This shaft drives the two lifting chains of a welding machine. Positions are from the plane midway between the chains.
- Double sprocket: bore 40 mm, hub to 62 mm on both sides, chain rows at 32.
- Ball bearings 6008 (40 × 68 × 15), one against each end of the hub.
- Gearmotor: hollow shaft, bore 40, from 209 to 337 mm on one side. It hangs on your shaft.

The rated torque is 540 N m. Each chain row then loads the shaft with up to 8 kN. The gearmotor's torque is held 112 mm off the axis, at 195 mm, which pushes the shaft sideways with 4.8 kN. It turns at about 4.5 rpm and reverses. The bearings go on from the ends. Make 12 a year.

Torque and side push meet near the bearing on the gearmotor's side. At the end of the sprocket's key seat, a plain 40 mm section sees about 115 MPa in bending and 43 in shear. Pre-hardened 42CrMo4 takes that with a good margin for the notch, and needs no hardening after turning.

The shaft runs from 79 mm on the free side to 335 mm inside the gearmotor. Between the ends of the bearings it measures 40.01 mm, for a press fit. The long stub beyond is 39.98, so a bearing slides over it and is pressed only over its own seat, and the gearmotor can be drawn off.

Both key seats are 12 mm wide, 5 deep and 110 long. In the hub a key's flank carries 27 kN / (3 × 98) = 92 MPa. The shaft is turned against the tailstock, and then the seats are milled.

The part in CadQuery (millimetres):

```python
"""Drive shaft."""

import cadquery as cq

LIFT_KEY = (12, 8, 110)
KEY_RISE = 3
AXLE_PLAY = 0.02
SHAFT_D = 40
SHAFT_END = 335
CHEEK_Y = 62
HEAD_BEARING = (40, 68, 15)
SHAFT_SEAT, SHAFT_KEY = CHEEK_Y + HEAD_BEARING[2] + 2, SHAFT_END - 60


def turned(points):
    """Revolves a section of (diameter, z) points about z."""
    section = cq.Workplane("XZ").polyline([(d / 2, z) for d, z in points]).close()
    return section.revolve(360, (0, 0, 0), (0, 1, 0))


def key_seat(key, d, z):
    """A seat for a parallel key, on the +x side of a shaft along z."""
    w, high, length = key
    return (
        cq.Workplane("YZ", origin=(d / 2 + KEY_RISE - high, 0, z))
        .slot2D(length, w, 90)
        .extrude(high)
    )


driven = True

end, seat = SHAFT_SEAT, SHAFT_D + 0.01
stub = [(SHAFT_D - AXLE_PLAY, end), (SHAFT_D - AXLE_PLAY, SHAFT_END - 1), (SHAFT_D - 2, SHAFT_END), (0, SHAFT_END)]
shaft = turned(
    [(0, -end), (seat - 2, -end), (seat, 1 - end), (seat, end - 1), *(stub if driven else [(seat - 2, end), (0, end)])]
).cut(key_seat(LIFT_KEY, SHAFT_D, 0))
if driven:
    shaft = shaft.cut(key_seat(LIFT_KEY, SHAFT_D, SHAFT_KEY))

result = shaft
```
